This tray carries both batteries of a drone on top and its payload underneath. Origin in the middle, x forward, in mm.

- Support: four M3 screws at (±65, ±156.2). The leg clamps leave 325 clear across y.
- Batteries: two, each 70 x 156 and 1.4 kg, centred at x = ±49. A 20 wide strap passes down beside each one's inner edge, at (13.4, -56) and (-13.4, 56).
- Rubber stops: M4 screws at (49, 87) and (-49, -87).
- Payload: 5 kg on M4 screws at (±30, ±95).
- Edge rails: their outer faces lie at x = ±88.5 with 1.6 walls; M3 screws at (±78, ±132).

It must survive a 3 g landing fully loaded. Battery leads lie close by, so a conducting surface is unwelcome. Twenty a year, at low cost.

A flat sheet with holes meets every interface, so the tray is routed. Phenolic laminate insulates, costs little and needs no tool. Carbon plate would be stiffer, but it conducts and costs more, and the rails add stiffness anyway.

The outline is 173 x 324 mm, which fits between the rails and between the clamps. Two windows of 90 x 36 mm near the ends save about 40 g. The straps get slots 28 x 4 mm.

Thickness follows from the landing. Batteries and payload weigh 7.8 kg, so each end carries 7.8 x 9.81 x 3 / 2 = 115 N. The weakest section is beside a window, 50 mm from the screws, with 83 mm of width left. At 5 mm thick that gives 5.8 N·m on 346 mm³, or 17 MPa, without counting the rails. At 2.5 mm it would be four times as much, about 67 MPa, which is too near the laminate's strength.

The model, in build123d:

```python
"""Tray."""

import math
from build123d import *

M3_CLEAR, M4_CLEAR = 3.4, 4.5
PLATE_CORNER = 6
SPLAY, TRACK, LEG_X = 20, 570, 65
RING_AT = 318
PAD_SCREW = 20
RING_Y = TRACK / 2 - RING_AT * math.sin(math.radians(SPLAY))
TRAY = (173, 324)
TRAY_T = 5  # it takes a landing with packs and payload
TRAY_WINDOW = (90, 36, 112)  # length, width, and an offset from the middle: the centres lie a third of the width beyond it, at y = ±124
RAIL_HOLE = (78, 132)
PAYLOAD_AT = (30, 95)  # four M4 for the payload, clear of the packs
PACK = (70, 156, 53)
PACK_X = 49
PACK_OVAL = (54, 32, 1.5)
STRAP_T = 1.2
STRAP_Y = -56
STRAP_SLOT = (4, 24)
STOP_D = 15


def corners(x, y):
    return [(x, y), (-x, y), (-x, -y), (x, -y)]


TRAY_SCREWS = corners(LEG_X, RING_Y - PAD_SCREW)
STOPS = [(side * PACK_X, side * (PACK[1] / 2 + PACK_OVAL[2] + STOP_D / 2)) for side in (-1, 1)]
STRAP_SLOT_X = PACK_X - PACK[0] / 2 - STRAP_T / 2

length, width, apart = TRAY_WINDOW
with BuildPart() as tray:
    with BuildSketch():
        RectangleRounded(*TRAY, PLATE_CORNER)
        with Locations((0, -apart - width / 3), (0, apart + width / 3)):
            RectangleRounded(length, width, PLATE_CORNER, mode=Mode.SUBTRACT)
        with Locations(*corners(STRAP_SLOT_X, STRAP_Y)[::2]):
            SlotOverall(STRAP_SLOT[1] + STRAP_SLOT[0], STRAP_SLOT[0], rotation=90, mode=Mode.SUBTRACT)
    extrude(amount=TRAY_T)
    with Locations(*TRAY_SCREWS, *corners(*RAIL_HOLE)):
        Hole(M3_CLEAR / 2)
    with Locations(*STOPS, *corners(*PAYLOAD_AT)):
        Hole(M4_CLEAR / 2)

result = tray.part
```
